Design the lower plate of a single-use lab set, 200,000 a year: 96 clear-bottomed wells, each holding 300 µL of buffer at 15 to 37 °C, on a 127.76 x 85.48 mm footprint with a 6.1 mm high flange. From the footprint's centre at bench level, a filter plate's deck rests at z = 17.4 mm and its 8 x 12 tubes, at 9 mm pitch (8 across x), hang 10.5 mm below, tapering from 7.6 to 7.3 mm diameter; the tubes at (-31.5, ±49.5) each carry four diagonal ribs, 0.9 mm thick and reaching 5 mm from the tube's axis down to 6 mm below the deck, then sloping back into the tube by 8.2 mm, while webs 3 mm deep join all the others under the deck. It must centre that plate by the ribs, refuse it when turned half round, stack on its own kind without loading the well bottoms, and survive a 10 N squeeze on its long sides.

Clear floors and 200,000 a year point to injection-moulded medical polystyrene, drafted for a straight pull. Each well is round below, 7.9 mm, with a flat 0.8 mm floor. Above, it opens to an 8.4 mm square, leaving about 0.5 mm beside the tube and 1.4 mm at the corners. Dividing walls stop at 12 mm, 2.4 mm under the webs.

At the two ribbed tubes the inner walls rise to 15.8 mm, with higher lead-ins at the corners. They hold the ribs within about 0.15 mm. A reversed plate lands its webs on them and stands 1.4 mm high on that side.

The border is a hollow 1.2 mm frame under a flat land, tied to the wells by 20 ribs at 18 mm spacing, which support the gripped sides. The ribs' lower edges sit at 1.2 mm and the well bottoms at 1.3 mm, so a stack bears on the ribs. Coring from below up to 7.4 mm avoids thick plastic between the wells.

The part in FreeCAD (millimetres):

```python
"""Receiver."""

import math

import FreeCAD as App
import Part
from FreeCAD import Vector

PITCH, ROWS, COLUMNS = 9, 8, 12
SPAN_X, SPAN_Y = (ROWS - 1) * PITCH, (COLUMNS - 1) * PITCH
WELLS = [Vector(i * PITCH - SPAN_X / 2, j * PITCH - SPAN_Y / 2, 0) for i in range(ROWS) for j in range(COLUMNS)]
LOCATING_WELLS = [WELLS[0], WELLS[COLUMNS - 1]]  # both ends of one row, so that a reversed filter plate stands on its webs
DIMPLES = [(side * i * PITCH, side * j * PITCH) for side in (-1, 1) for i, j in ((2, 4), (2, -1), (2, -4))]  # both plates, between four wells
CORNER_CUT = 5.5
DRAFT, WELL_DRAFT = 1, 0.5
FOOT_W, FOOT_L, FOOT_R = 85.48, 127.76, 3.18  # ANSI/SLAS 1 footprint
FLANGE_H = 6.1  # ANSI/SLAS 3 medium flange
BODY_W, BODY_L, BODY_R, HEIGHT = 81.4, 124, 2, 17.4
WAIST_DEPTH, WAIST_RAMP, WAIST_END, WAIST_SIDE = 1, 3, 50, 92
WALL, LAND_T, EDGE_R = 1.2, 1.4, 0.5
LEAD_IN = 1.2
RIB_T, RIB_DRAFT, RIB_PITCH, RIB_BOTTOM = 0.9, 0.5, 2 * PITCH, 1.2
RIB_SEAT, RIB_SLOPE = 5, 15  # the seat lies across the land of the next receiver in a stack
SQUARE, SQUARE_R, DIVIDER_TOP = 8.4, 2, 12
ROUND_D, FLOOR_D, FLOOR_BLEND = 7.9, 7.75, 0.9
SLOPE_BOTTOM, SLOPE_TOP, SLOPE_D = 6, 8, 10.6  # round to square
FLOOR_Z, FLOOR_T, WELL_WALL = 2.1, 0.8, 0.9
CUP_D, CUP_KNEE, CUP_FOOT_D = 9.6, 3.2, 8.3  # outside, each cup draws in to its rounded bottom
CORED_TO = 7.4  # between the wells, from below
POST_DIMPLE_D, POST_DIMPLE_DEPTH = 1.5, 0.4
LOCATOR_R, LOCATOR_TIP_R, LOCATOR_MOUTH_R, LOCATOR_TOP = 7, 6.8, 4.9, 15.8  # raised walls of two corner wells, their form
LOCATOR_LEAD, LOCATOR_ARC = 0.7, 200  # low enough to miss the membranes of a plate that slides down the lead-in

ORIGIN, UP = Vector(0, 0, 0), Vector(0, 0, 1)


def slope(angle):
    return math.tan(math.radians(angle))


def rectangle(width, length):
    x, y = width / 2, length / 2
    return [(-x, -y), (x, -y), (x, y), (-x, y)]


def rounded_wire(points, radius, inset, z):
    """A counter-clockwise outline with rounded corners, set in all round; the corner centres stay in place."""
    corners = [Vector(x, y, z) for x, y in points]
    arcs = []
    for before, corner, after in zip(corners[-1:] + corners[:-1], corners, corners[1:] + corners[:1]):
        arriving = (corner - before).normalize()
        leaving = (after - corner).normalize()
        turn = 1 if arriving.cross(leaving).z > 0 else -1
        r = radius - turn * inset
        to_centre = (leaving - arriving).normalize()
        centre = corner + to_centre * (radius / math.cos(arriving.getAngle(leaving) / 2))
        start = centre + Vector(arriving.y, -arriving.x, 0) * (turn * r)
        end = centre + Vector(leaving.y, -leaving.x, 0) * (turn * r)
        arcs.append((start, centre - to_centre * r, end))
    edges = []
    for arc, following in zip(arcs, arcs[1:] + arcs[:1]):
        edges.append(Part.Arc(*arc).toShape())
        edges.append(Part.LineSegment(arc[2], following[0]).toShape())
    return Part.Wire(edges)


def body_outline():
    """The receiver's upper wall: set in along each side, proud at the corners, which locate a lid."""
    x, y = BODY_W / 2, BODY_L / 2
    end_flat, end_mouth = WAIST_END / 2, WAIST_END / 2 + WAIST_RAMP
    side_flat, side_mouth = WAIST_SIDE / 2, WAIST_SIDE / 2 + WAIST_RAMP
    waist_x, waist_y = x - WAIST_DEPTH, y - WAIST_DEPTH
    return [
        (-x + CORNER_CUT, -y),
        (-end_mouth, -y), (-end_flat, -waist_y), (end_flat, -waist_y), (end_mouth, -y),
        (x - CORNER_CUT, -y), (x, -y + CORNER_CUT),
        (x, -side_mouth), (waist_x, -side_flat), (waist_x, side_flat), (x, side_mouth),
        (x, y),
        (end_mouth, y), (end_flat, waist_y), (-end_flat, waist_y), (-end_mouth, y),
        (-x, y),
        (-x, side_mouth), (-waist_x, side_flat), (-waist_x, -side_flat), (-x, -side_mouth),
        (-x, -y + CORNER_CUT),
    ]


def frame_block(points, radius, wall, bottom, top):
    """A drafted block with a rounded top edge."""
    block = Part.makeLoft([
        rounded_wire(points, radius, wall, bottom),
        rounded_wire(points, radius, wall + (top - bottom) * slope(DRAFT), top),
    ], True, True)
    return block.makeFillet(EDGE_R, [e for e in block.Edges if e.BoundBox.ZMin > top - 0.01])


def frame_form(wall, top):
    """Foot and upper body, less a wall thickness all round."""
    ledge = FLANGE_H - wall
    foot = frame_block(rectangle(FOOT_W, FOOT_L), FOOT_R, wall, 0, ledge)
    body = frame_block(body_outline(), BODY_R, wall, ledge, top)
    return foot.fuse(body)


def frame_ribs():
    """Ribs from the frame to the wells, on every second dividing wall."""
    half_top = RIB_T / 2
    half_bottom = half_top - (HEIGHT - RIB_BOTTOM) * slope(RIB_DRAFT)
    y = -FOOT_L / 2
    profile = Part.makePolygon([
        Vector(-half_bottom, y, RIB_BOTTOM), Vector(half_bottom, y, RIB_BOTTOM),
        Vector(half_top, y, HEIGHT), Vector(-half_top, y, HEIGHT), Vector(-half_bottom, y, RIB_BOTTOM),
    ])
    rib = Part.Face(profile).extrude(Vector(0, FOOT_L, 0))
    ribs = []
    for angle, count in ((0, ROWS // 2), (90, COLUMNS // 2)):
        for i in range(count):
            place = Vector((i - (count - 1) / 2) * RIB_PITCH, 0, 0)
            ribs.append(rib.translated(place).rotated(ORIGIN, UP, angle))
    ribs = ribs[0].multiFuse(ribs[1:]).common(frame_form(WALL / 2, HEIGHT - LAND_T / 2))

    seat = []
    for z in (RIB_BOTTOM, SLOPE_TOP):
        inset = WALL + RIB_SEAT + (z - RIB_BOTTOM) * slope(RIB_SLOPE)
        corners = [Vector(x, y, z) for x, y in rectangle(FOOT_W - 2 * inset, FOOT_L - 2 * inset)]
        seat.append(Part.makePolygon(corners + corners[:1]))
    return ribs.cut(Part.makeLoft(seat, True, True))


def well_form(wall, top, corner, *knees):
    """A round well that flares toward the square part, grown by a wall thickness; its side rises from the floor's blended corner."""
    side = [
        *knees,
        Vector(ROUND_D / 2 + wall, 0, SLOPE_BOTTOM),
        Vector(SLOPE_D / 2 + wall, 0, SLOPE_TOP),
        Vector(SLOPE_D / 2 + wall, 0, top),
    ]
    on_floor = corner - Vector(FLOOR_BLEND + wall / 2, 0, 0)
    on_side = corner + (side[0] - corner).normalize() * FLOOR_BLEND
    blend = Part.BezierCurve()
    blend.setPoles([on_floor, corner, on_side])
    outline = Part.makePolygon([on_side, *side, Vector(0, 0, top), Vector(0, 0, corner.z), on_floor])
    profile = Part.Face(Part.Wire([blend.toShape()] + outline.Edges))
    return profile.revolve(ORIGIN, UP, 360)


def square_form(width, length, wall, bottom, top):
    """A rounded block that widens upward; its sizes hold at the top of the dividing walls."""
    return Part.makeLoft([
        rounded_wire(rectangle(width, length), SQUARE_R, (DIVIDER_TOP - z) * slope(WELL_DRAFT) - wall, z)
        for z in (bottom, top)
    ], True, True)


def locator():
    """The raised inner walls of a corner well, with a 45 degree lead-in."""
    profile = Part.makePolygon([
        Vector(0, 0, DIVIDER_TOP),
        Vector(LOCATOR_R, 0, DIVIDER_TOP),
        Vector(LOCATOR_TIP_R, 0, LOCATOR_TOP + LOCATOR_LEAD),
        Vector(LOCATOR_MOUTH_R + LOCATOR_LEAD, 0, LOCATOR_TOP + LOCATOR_LEAD),
        Vector(LOCATOR_MOUTH_R, 0, LOCATOR_TOP),
        Vector(0, 0, LOCATOR_TOP),
        Vector(0, 0, DIVIDER_TOP),
    ])
    wall = Part.Face(profile).revolve(ORIGIN, UP, LOCATOR_ARC)
    return wall.rotated(ORIGIN, UP, 45 - LOCATOR_ARC / 2)


def dimples(level, diameter, depth):
    """Round dishes with 45 degree sides, sunk into a face at that level."""
    return [Part.makeCone(diameter / 2 - depth, diameter / 2, depth, Vector(x, y, level - depth)) for x, y in DIMPLES]


array_w, array_l, ceiling = SPAN_X + SQUARE, SPAN_Y + SQUARE, HEIGHT - LAND_T

well = well_form(0, HEIGHT, Vector(FLOOR_D / 2, 0, FLOOR_Z))
well = well.common(square_form(SQUARE, SQUARE, 0, 0, HEIGHT))

cup = well_form(WELL_WALL, ceiling, Vector(CUP_FOOT_D / 2, 0, FLOOR_Z - FLOOR_T), Vector(CUP_D / 2, 0, CUP_KNEE))
block = Part.makeBox(BODY_W, BODY_L, ceiling - CORED_TO, Vector(-BODY_W / 2, -BODY_L / 2, CORED_TO))
block = block.multiFuse([cup.translated(place) for place in WELLS]).removeSplitter()
block = block.common(square_form(array_w, array_l, WELL_WALL, 0, HEIGHT))

locators = locator().translated(LOCATING_WELLS[0])
locators = locators.fuse(locator().rotated(ORIGIN, UP, -90).translated(LOCATING_WELLS[1]))
locators = locators.common(square_form(array_w, array_l, WELL_WALL / 2, 0, HEIGHT))

receiver = frame_form(0, HEIGHT).cut(frame_form(WALL, ceiling))
receiver = receiver.fuse(frame_ribs()).fuse(block)
receiver = receiver.cut(square_form(array_w, array_l, 0, DIVIDER_TOP, HEIGHT)).removeSplitter()
mouth = [
    e for e in receiver.Edges
    if e.BoundBox.ZMin > HEIGHT - 0.01
    and abs(e.CenterOfMass.x) < array_w / 2 + 1
    and abs(e.CenterOfMass.y) < array_l / 2 + 1
]
receiver = receiver.makeChamfer(LEAD_IN, mouth)
receiver = receiver.fuse(locators)
receiver = receiver.cut(
    [well.translated(place) for place in WELLS] + dimples(DIVIDER_TOP, POST_DIMPLE_D, POST_DIMPLE_DEPTH)
)

result = receiver.removeSplitter()
Part.show(result)
```
